In the turntable of a small robot arm, a ring bearing (50 mm bore, 7 mm wide) sits on a hub's journal, and this part holds its inner ring up against the hub's flange; 50 are needed a year. Measured from the bearing's axis and lower face, the inner ring reaches to radius 27.3, the hub ends 0.2 mm higher and takes three 2.2 mm screws at radius 21, 120 degrees apart from 0, and a horn's screw heads lie within radius 9.2. A warm servo stands still below, its case 4.7 mm down; flat leads and a screwdriver must pass at x -19.5 to -11, 17 mm wide, and when someone lifts the arm by its turret the base's 8 N hangs here.

Only the inner ring may be touched, so the outside is 54 mm across: it covers 2 mm of the ring and stays clear of the outer one. The hub ends 0.2 mm short, so the clamp bears on steel and not on the hub.

Between the bearing and the servo there is 4.7 mm. A ring 2.4 mm thick with 1.8 mm screw heads takes 4.2. The 22 mm bore clears the horn's screws, and the leads' way opens into it, with a 0.8 mm chamfer so that no lead rubs on a sharp edge.

Three screws share 8 N, so strength decides nothing. Heat does: the servo is close, and PETG holds its shape to about 80 °C, where PLA gives way near 60. It is printed flat and solid.

CAD program (CadQuery, mm):

```python
"""Clamp ring, as it lies in the arm: z = 0 is its lower face, and the bearing's lower face rests on its top at z = 2.4."""

import cadquery as cq

LEAD_IN = 0.4
SMALL_CLEAR = 2.6
INNER_LAND = 54
CLAMP_T = 2.4
CLAMP_BORE = 22
CLAMP_SCREW_R = 21
HUB_WAY, HUB_WAY_W, HUB_WAY_R = (-19.5, -11), 17, 3.5  # passes the plugs, and the driver for two of the base servo's screws


def rounded(length, width, corner):
    return cq.Sketch().rect(length, width).vertices().fillet(corner)


def hub_way(height, end=HUB_WAY[1], lead_in=0):
    """The leads' way through the turntable, from its mouth at z = 0 up to height."""
    length = end - HUB_WAY[0]
    way = rounded(length, HUB_WAY_W, HUB_WAY_R)
    body = cq.Workplane("XY").placeSketch(way).extrude(height)
    if lead_in:
        mouth = rounded(length + 2 * lead_in, HUB_WAY_W + 2 * lead_in, HUB_WAY_R + lead_in)
        body = body.union(
            cq.Workplane("XY")
            .placeSketch(mouth, way.moved(cq.Location(cq.Vector(0, 0, lead_in))))
            .loft()
        )
    return body.translate(((HUB_WAY[0] + end) / 2, 0, 0))


ring = (
    cq.Workplane("XY")
    .circle(INNER_LAND / 2)
    .circle(CLAMP_BORE / 2)
    .extrude(CLAMP_T)
    .cut(hub_way(CLAMP_T, end=0, lead_in=2 * LEAD_IN))
    .polarArray(CLAMP_SCREW_R, 0, 360, 3)
    .circle(SMALL_CLEAR / 2)
    .cutThruAll()
)

result = ring
```
